This piece is the middle of a small servo motor. It holds the wound stator, sheds some 50 W when hot and passes 3 N m of reaction torque forwards. Measured from its front face:

- A front shield enters with a 45.46 mm spigot, 9 long, sealed by an O-ring. Its four M3 screws lie on a 51 circle, 32.5° each side of the vertical, and reach 8 in.
- The stator, 45 across or up to 0.075 less, lies from 46.5 to 111.5 and goes in from the front, over retaining compound. A 2 mm pin, 4 long, clocks it from below at 49.5 and is sealed by the same compound.
- At 131 a rear shield enters with a 43.96 spigot, 5 long, also sealed by an O-ring. Its corners are turned to 61, and its four M3 screws, on a 51 circle at 45°, reach 7 in.

Four M5 mounting screws on a 63 circle at 45° have their 8.5 mm heads just behind the front face and need room for a key. The outside gets splashed. We build 1,200 a year.

Everything inside is round and on one axis, so I start from an extruded 6063 tube and turn it. The bore steps down from the front: 45.5 for the front spigot, 44.91 for a shrink fit on the stator, then 44. That last step is the shoulder at 111.5 which stops the stack. With the seat held to ±0.0125, the smallest stack is only 0.0025 tight when cold and some 0.036 loose at 95 °C, so the retaining compound has to hold it then.

The outside is 50 across flats with corners turned to 56.5, which leaves 2.25 of wall at the front register. The M5 heads would foul those corners, so each gets a milled scallop of 6 mm radius. It runs straight for 13 mm, then sweeps out, and leaves 2.75 of wall.

The front M3 threads sit in the middle of the wall, with 1.25 of metal inside and outside and 1.1 to the scallop. At the rear the corners flare to 61 to meet the shield. The pin's hole goes through the lower flat.

CAD program (CadQuery, mm):

```python
"""Housing, along z from its front face, with y up.

Places named ..._AT are measured from the motor's flange face, 7 mm (FLANGE_T) further forward.
"""

import math
import cadquery as cq

PITCH = {2: 0.4, 2.5: 0.45, 3: 0.5, 4: 0.7, 6: 1}
DRILL_POINT = 140
FLANGE_T = 7
MOUNT_PCD = 63
SCREW_PCD = 51
FRONT_SCREW_ANGLE = 32.5
FRONT_REGISTER_D = 45.5
BODY, BODY_D, FLARE_D = 50, 56.5, 61  # across flats, over the turned corners, and over them at the rear
HOUSING_L, FLARE_L, FLARE_LAND, FLARE_R = 131, 6, 0.5, 9
SCALLOP_R, SCALLOP_STRAIGHT, SCALLOP_SWEEP = 6, 13, 54  # room for the mounting screws; the sweep is the radius of its run-out
REAR_REGISTER_D = 44
REGISTER_STEP = 42  # from the front end to the stator's seat
HOUSING_THREAD_L = 9
STATOR_D = 45
SHRINK_FIT = 0.09  # a housing at 95 C gives up 0.04 of it
SHEET_T, SHEETS = 0.5, 130
STACK_AT, STACK_L = 53.5, SHEET_T * SHEETS
STACK_END_AT = STACK_AT + STACK_L
STATOR_PIN_D = 2
STATOR_PIN_L = 4
STATOR_PIN_AT = STACK_AT + 3


def polar(radius, angle):
    return radius * math.cos(math.radians(angle)), radius * math.sin(math.radians(angle))


def four_holes(circle, angle):
    """Four places on a circle, the angle each side of the vertical."""
    return [polar(circle / 2, middle + side * angle) for middle in (90, 270) for side in (-1, 1)]


MOUNT_HOLES = four_holes(MOUNT_PCD, 45)
FRONT_SCREWS = four_holes(SCREW_PCD, FRONT_SCREW_ANGLE)
REAR_SCREWS = four_holes(SCREW_PCD, 45)


def turned(points):
    """A solid turned about z from its outline's points (radius, z)."""
    return cq.Workplane("XZ").polyline(points).close().revolve(360, (0, 0), (0, 1))


def tap_drill_depth(size, length):
    return length + 2 * PITCH[size]


def tapped_holes(plane, places, size, length):
    """Cutters for blind tapped holes, with the tap drill's end; the plane's z points out of the metal."""
    core, depth = size - PITCH[size], tap_drill_depth(size, length)
    point = core / 2 / math.tan(math.radians(DRILL_POINT / 2))
    hole = turned([(0, 0), (size / 2, 0), (size / 2, -length), (core / 2, -length), (core / 2, -depth), (0, -depth - point)]).val()
    return cq.Workplane(plane).pushPoints(places).eachpoint(lambda loc: hole.moved(loc), useLocalCoordinates=True)


def facing_front(z):
    """A plane at z that looks toward the shaft end, with y up."""
    return cq.Plane(origin=(0, 0, z), xDir=(-1, 0, 0), normal=(0, 0, -1))


STATOR_SEAT_D = STATOR_D - SHRINK_FIT
STATOR_STOP = STACK_END_AT - FLANGE_T
BORE_CHAMFER = 0.5
HOUSING_BORE = [
    (FRONT_REGISTER_D / 2 + BORE_CHAMFER, 0),
    (FRONT_REGISTER_D / 2, BORE_CHAMFER),
    (FRONT_REGISTER_D / 2, REGISTER_STEP),
    (STATOR_SEAT_D / 2, REGISTER_STEP + 1),
    (STATOR_SEAT_D / 2, STATOR_STOP),
    (REAR_REGISTER_D / 2, STATOR_STOP),
    (REAR_REGISTER_D / 2, HOUSING_L - BORE_CHAMFER),
    (REAR_REGISTER_D / 2 + BORE_CHAMFER, HOUSING_L),
]
FLARE_FROM, FLARE_TO = HOUSING_L - FLARE_LAND - FLARE_L, HOUSING_L - FLARE_LAND
SCALLOP_RUN_OUT = 25  # degrees of the sweep

housing = (
    cq.Workplane("XZ")
    .lineTo(BODY_D / 2, 0)
    .lineTo(BODY_D / 2, FLARE_FROM)
    .radiusArc((FLARE_D / 2, FLARE_TO), FLARE_R)
    .lineTo(FLARE_D / 2, HOUSING_L)
    .lineTo(0, HOUSING_L)
    .close()
    .revolve(360, (0, 0), (0, 1))
    .intersect(cq.Workplane("XY").box(BODY, BODY, 3 * HOUSING_L))
    .cut(turned([(0, 0), *HOUSING_BORE, (0, HOUSING_L)]))
)

for x, y in MOUNT_HOLES:  # a scallop behind each mounting hole
    plane = cq.Plane(origin=(x, y, SCALLOP_STRAIGHT), xDir=(x, y, 0), normal=(0, 0, 1))
    straight = cq.Workplane(plane).circle(SCALLOP_R).extrude(-SCALLOP_STRAIGHT)
    run_out = cq.Workplane(plane).circle(SCALLOP_R).revolve(SCALLOP_RUN_OUT, (SCALLOP_SWEEP, 0), (SCALLOP_SWEEP, 1))
    housing = housing.cut(straight).cut(run_out)

stator_pin_hole = (
    cq.Workplane("XZ", origin=(0, -BODY / 2, STATOR_PIN_AT - FLANGE_T))
    .circle(STATOR_PIN_D / 2)
    .extrude(-STATOR_PIN_L)
)

result = (
    housing
    .cut(tapped_holes(facing_front(0), FRONT_SCREWS, 3, HOUSING_THREAD_L))
    .cut(tapped_holes(cq.Plane.XY((0, 0, HOUSING_L)), REAR_SCREWS, 3, HOUSING_THREAD_L))
    .cut(stator_pin_hole)
)
```
